Output terminal of a current transformer, set upright through the top wall of a plastic case that closes round it in two halves. Datum: top of the wall, on the terminal's axis.

- The wall is 3 thick with a 7.3 mm hole. Below it is a cell 10.3 wide and 6.8 high, then a 2 mm shelf with a 4.5 mm hole.
- Above the wall, barriers leave a channel 10.3 wide.
- On top lies a flat connector, 0.8 thick, with a 5.6 mm hole to be centred.
- An M4 x 10 screw with a captive wire clamp, 9.5 square and 2.1 high with its spring washer, bears on it. At least 4 mm of thread must stay engaged over a 3 mm wire.
- A 1.5 mm² copper lead with silicone insulation is soldered on below the shelf.
- 6 A continuous; 100 N downward from a screwdriver; no turning as the screw is tightened.
- 12,000 a year.

Two square shoulders with a round neck between them lock the terminal in a split wall, and square bar gives both squares for nothing. So it is turned from 10 mm square bar in C360, a free-cutting brass, then drilled and tapped.

The upper square, 2.5 thick, is the anvil; it bears on the wall and passes the 100 N into it. The lower one is 6.2 high and fits the cell with 0.3 mm of play across. The 7 mm neck is 3.3 long for the 3 mm wall.

A spigot 5.4 in diameter centres the connector. It is only 0.7 high, so the wire clamp bears on the connector and not on the spigot.

The M4 thread is 9 deep. The screw's tip goes 7.1 below the anvil's face, and over a 3 mm wire more than 4 mm stays engaged.

The 4 mm tail passes the shelf and has a groove for the lead. The 2.6 mm neck there is 5.3 mm², or 1.1 A/mm² at 6 A.

The part in build123d (millimetres):

```python
"""Terminal. Spigot, square anvil, post through the wall, square collar and solder turret; z = 0 is the face that takes the flat connector, 2.5 above the top of the wall."""

from build123d import *

WALL = 3
M4_D = 4
ANVIL, ANVIL_H, POST_D, COLLAR_H, TAIL_D, TAIL_L = 10, 2.5, 7, 6.2, 4, 7  # from square bar
TAP_DRILL, DRILL_DEPTH, THREAD_DEPTH, BREAK = 3.3, 10.2, 9, 0.3
SPIGOT_D = 5.4
SPIGOT_H = 0.7
NECK_D, NECK_L, NECK_UP = 2.6, 2, 1.2  # solder turret
SEAT_PLAY = 0.3
POST_L = WALL + SEAT_PLAY
FROM_BASE = (Align.CENTER, Align.CENTER, Align.MIN)
FROM_TOP = (Align.CENTER, Align.CENTER, Align.MAX)

collar_top = -ANVIL_H - POST_L
with BuildPart() as part:
    Box(ANVIL, ANVIL, ANVIL_H, align=FROM_TOP)
    Cylinder(POST_D / 2, -collar_top, align=FROM_TOP)
    with Locations((0, 0, collar_top)):
        Box(ANVIL, ANVIL, COLLAR_H, align=FROM_TOP)
    with Locations((0, 0, collar_top - COLLAR_H)):
        Cylinder(TAIL_D / 2, TAIL_L, align=FROM_TOP)
    chamfer(part.edges().sort_by(Axis.Z)[0], BREAK)
    Cylinder(SPIGOT_D / 2, SPIGOT_H, align=FROM_BASE)
    Cylinder(M4_D / 2, 2 * THREAD_DEPTH, mode=Mode.SUBTRACT)  # ISO metric M4
    Cylinder(TAP_DRILL / 2, DRILL_DEPTH, align=FROM_TOP, mode=Mode.SUBTRACT)
    with BuildSketch(Plane.XY.offset(collar_top - COLLAR_H - TAIL_L + NECK_UP)):
        Circle(TAIL_D / 2)
        Circle(NECK_D / 2, mode=Mode.SUBTRACT)
    extrude(amount=NECK_L, mode=Mode.SUBTRACT)

result = part.part
```
